Give a prosthetic thumb something to grip with. The thumb ends in a hard plastic nose, and bare plastic slips on keys, cutlery and bottles.

Measure from the shoulder where the nose begins. Behind the shoulder the thumb is round, 21 mm across. The nose starts at 18 mm across, tapers to 16.6 at 10.5 mm, then slopes to a flat end, 9.2 mm across, at 14.4 mm. A motor's encoder sits right behind that flat, so knocks on the end should be softened. In use the thumb presses with up to 40 N, mostly on its side about 5 mm past the shoulder. It meets sweat, soap and cooking oil. Worn ones will be replaced; new hands alone need 100 a year.

Cooking oil decides the material: nitrile rubber stands it, where natural rubber swells. The part is a cap pressed over a core in a small mould, parted at the rim. The nose only tapers inward, so the cap strips off the core without an undercut.

Its rim is 21 mm across, flush with the thumb behind it, so no lip catches on a pocket. From there the outside follows a smooth curve to a rounded end 16 mm past the shoulder. That keeps the rubber 1.5 to 1.9 mm thick over most of the nose. It thins to about 1 mm round the edge of the flat end, and to 1.1 mm round the edge where the slope begins. A wall this thin cures evenly throughout and doesn't let the grip squirm under 40 N, while it still puts rubber between a knock and the encoder.

The inside copies the nose exactly, for a bond over the whole face. A worn cap is peeled off and a new one bonded on.

CAD program (build123d, mm):

```python
"""Thumb tip, pointing down. z counts from the thumb's hinge, so the shoulder lies at z = -59."""

from build123d import *

GEARHEAD_L = 13
ARMATURE_L = 24
ENCODER_L = 5
THUMB_R = 10.5
THUMB_CAP = -59
THUMB_TIP = -75
FRAME_Z = (-35.3, -8.5)
NOSE_L = 5
MOTOR_L = GEARHEAD_L + ARMATURE_L + ENCODER_L
THUMB_MOTOR_Z = FRAME_Z[0] + NOSE_L
THUMB_DRIVE_END = THUMB_MOTOR_Z - MOTOR_L
THUMB_NOSE = [(2 * THUMB_R - 3, THUMB_CAP), (16.6, THUMB_DRIVE_END + 2.8), (9.2, THUMB_DRIVE_END - 1.1), (0, THUMB_DRIVE_END - 1.1)]

with BuildPart() as tip:
    with BuildSketch(Plane.XZ):
        with BuildLine():
            Spline((THUMB_R, THUMB_CAP), (THUMB_R - 0.5, THUMB_TIP + 7), (6.8, THUMB_TIP + 1.7), (0, THUMB_TIP),
                   tangents=((0, -1), (-1, 0)))
            Polyline((THUMB_R, THUMB_CAP), *[(d / 2, z) for d, z in THUMB_NOSE], (0, THUMB_TIP))
        make_face()
    revolve(axis=Axis.Z)

result = tip.part
```
